Three live copper bars run up a panel board at 400 V, and this part holds them off its earthed steel. Datum: the middle of its back face, x across the bars, z forward.

- It sits on a flat steel pad, 80 × 20, with M5 threads at x ±17.5. Those screws go in from the front and are earthed.
- Bars 19 wide and 5 thick lie across it at x −35, 0 and 35, with their backs at z 18. Their M5 threads take live screws from behind.
- Screw heads with spring washers are 4.9 high and up to 9.5 across.
- At least 7 mm of air between live and earthed metal.
- A short circuit pushes each bar sideways with about 200 N.
- Air inside may reach 72 °C.
- Earthed rails stand at x ±66.
- 4,000 a year.

Live and earthed screws have to sit side by side in one small block, so I sink them from opposite faces. Each well is 13 mm across and 13 deep, over a 5 mm floor. A live head then ends 8.1 mm from the pad, and an earthed head lies 8.1 mm behind the bars. Neighbouring wells keep a 4.8 mm wall between them, draft included.

The block is 90 × 18 × 18 mm. That carries the outer bars over their full width and stays well clear of the rails.

The material is BMC, a glass-filled thermoset. At 72 °C under a tight screw a thermoplastic would slowly give and loosen the joint; this hardly does. It is compression moulded and parted at its back. Outside and wells have 1° of draft, and the five floors are equally thick so that they cure evenly. The screw holes taper too, from 6 mm at the mouth of the well, so through the floor they narrow from 5.5 to 5.4 mm. That leaves the M5 screws 0.4 mm of play.

The model, in CadQuery:

```python
"""Bus support. Live screws are sunk in from behind and earthed ones from the front."""

import cadquery as cq

POLE_PITCH = 35
SUPPORT_L, SUPPORT_W, SUPPORT_H, SUPPORT_FLOOR, SUPPORT_WELL, SUPPORT_HOLE = 90, 18, 18, 5, 13, 6
PHASES = (-POLE_PITCH, 0, POLE_PITCH)
SUPPORT_SCREWS = (-POLE_PITCH / 2, POLE_PITCH / 2)
DRAFT = 1

outline = cq.Sketch().rect(SUPPORT_L, SUPPORT_W).vertices().fillet(1.5)
support = cq.Workplane("XY").placeSketch(outline).extrude(SUPPORT_H, taper=DRAFT)

back = cq.Plane(origin=(0, 0, 0), xDir=(1, 0, 0), normal=(0, 0, 1))
front = cq.Plane(origin=(0, 0, SUPPORT_H), xDir=(1, 0, 0), normal=(0, 0, -1))
for face, xs in ((back, PHASES), (front, SUPPORT_SCREWS)):
    for d, depth in ((SUPPORT_WELL, SUPPORT_H - SUPPORT_FLOOR), (SUPPORT_HOLE, SUPPORT_H)):
        holes = (
            cq.Workplane(face)
            .pushPoints([(x, 0) for x in xs])
            .circle(d / 2)
            .extrude(depth, taper=DRAFT)
        )
        support = support.cut(holes)

result = support
```
